The tray is the deck that carries a 45 kg benchtop freeze-dryer condenser on wet laboratory benches, 200 a year. With x from the centreline, y back from the front edge and z up from its top (mm), it receives M6 screws from feet (±195, 45/515) and compressor (-20.5/144.5, 437/539), M4 from fan bracket (-93, 397.5/497.5), cable clips (160/186, 215/380; 30, 396) and cover (y 50/517, z -7.5, inner faces 445 apart), the receiver's M8 stud (-172, 108), and screws passing up into M6 pillars (±150, 182/322) and M4 front panel (0/±208, 11), rear panel (0/±208, 566; inner face 577.6), condenser (-190/-165, 350.5/544.5) and stays (±211, 94). Two channels at x = ±93 stiffen it beneath, the pillars bring about 35 kg (15 kg of chamber and 20 kg set on its flange) and a 50 N side pull 605 mm above the deck, and hands lift at front and rear between x = ±110 and ±200.

Nearly everything in the unit bolts to this deck, so it is one sheet of 2 mm DC01 steel, laser cut with all its deck holes and then bent. At 200 a year that needs no special tooling. Powder coat protects it from spills.

A pull to front or rear puts 50 × 605 / (2 × 140) = 108 N up or down on each pillar. Skirts 13 mm deep stiffen the deck, together with the channels. The side skirts run almost the full depth and also take the cover's screws: tapped M4, they hold nearly three threads. The front and rear skirts stop 110 mm from the centreline, which leaves the lifting places open.

An M6 thread would get only two turns in this sheet. Feet and compressor therefore have 8.7 mm holes for pressed-in nuts, and the fan bracket and clips have 5.4 mm holes for M4 nuts. Pillars, panels, condenser and stays bring their own threads and need only clearance holes. All bends share a 2 mm inside radius.

CAD program (CadQuery, mm):

```python
"""Tray."""

import cadquery as cq

THICK = 2
BEND_R = 2
FOOT_H = 25
DECK = FOOT_H + THICK
TRAY_W, TRAY_D, SKIRT = 445, 577, 13
HANDHOLD = (110, 200)  # from the middle, on both sides of front and back
CHANNEL_X = 93
M4_CLEAR, M6_CLEAR, CLINCH_M4, CLINCH_M6 = 4.5, 6.6, 5.4, 8.7
FEET = [(x, y) for x in (-195, 195) for y in (45, 515)]
COVER_SCREW_Y, COVER_SCREW_Z = (50, 517), 19.5
SIDES = (-1, 1)
FRONT_SCREWS = [(x, 11) for x in (-208, 0, 208)]
REAR_SCREWS = [(x, 566) for x in (-208, 0, 208)]
STAY_X = 211
STAY_FOOT = 94
POT_Y = 252
PILLARS = [(x, POT_Y + y) for x in (-150, 150) for y in (-70, 70)]
COMP_AT = (62, 488)
COMP_FEET = (165, 102)
COMP_BOLTS = [(COMP_AT[0] + i * COMP_FEET[0] / 2, COMP_AT[1] + j * COMP_FEET[1] / 2) for i in (-1, 1) for j in (-1, 1)]
COND_Y = 447.5
COND_SCREWS = [(x, COND_Y + y) for x in (-190, -165) for y in (-97, 97)]
BRACKET_EARS = 100
BRACKET_SCREWS = [(-CHANNEL_X, COND_Y + s * BRACKET_EARS / 2) for s in (-1, 1)]
RECEIVER_AT = (-172, 108)
CLIP_REACH = 12
CLIPS, FAN_CLIP = [(x, y) for x in (172, 198) for y in (215, 380)], (30, 408)
CLIP_SCREWS = [(x - CLIP_REACH, y) for x, y in CLIPS] + [(FAN_CLIP[0], FAN_CLIP[1] - CLIP_REACH)]


def folded(plane, a, b, lip, t, start, end):
    """Sheet from a to b with both edges bent down, from start to end across the plane."""
    r = BEND_R + t
    return (
        cq.Workplane(plane)
        .workplane(offset=start)
        .moveTo(a, -lip)
        .lineTo(a, -r)
        .tangentArcPoint((r, r))
        .lineTo(b - r, 0)
        .tangentArcPoint((r, -r))
        .lineTo(b, -lip)
        .lineTo(b - t, -lip)
        .lineTo(b - t, -r)
        .tangentArcPoint((-BEND_R, BEND_R))
        .lineTo(a + r, -t)
        .tangentArcPoint((-BEND_R, -BEND_R))
        .lineTo(a + t, -lip)
        .close()
        .extrude(end - start)
    )


def pan(width, y0, y1, lip, t, ends=None):
    """A sheet with its face on z = 0 and four lips turned down; those at y0 and y1 may stop at `ends` from the middle."""
    r = BEND_R + t
    ends = ends or width / 2 - r
    sides = folded("XZ", -width / 2, width / 2, lip, t, r - y1, -y0 - r)
    return sides.union(folded("YZ", y0, y1, lip, t, -ends, ends))


tray = (
    pan(TRAY_W, 0, TRAY_D, SKIRT, THICK, HANDHOLD[0])
    .copyWorkplane(cq.Workplane("YZ", origin=(TRAY_W / 2, 0, 0)))
    .pushPoints([(y, COVER_SCREW_Z - DECK) for y in COVER_SCREW_Y])
    .hole(4)  # M4
    .copyWorkplane(cq.Workplane("XY"))
    .pushPoints(FEET + COMP_BOLTS)
    .hole(CLINCH_M6, THICK)
    .pushPoints(PILLARS)
    .hole(M6_CLEAR, THICK)
    .pushPoints([RECEIVER_AT])
    .hole(9, THICK)
    .pushPoints(FRONT_SCREWS + REAR_SCREWS + COND_SCREWS + [(s * STAY_X, STAY_FOOT) for s in SIDES])
    .hole(M4_CLEAR, THICK)
    .pushPoints(BRACKET_SCREWS + CLIP_SCREWS)
    .hole(CLINCH_M4, THICK)
)

result = tray
```
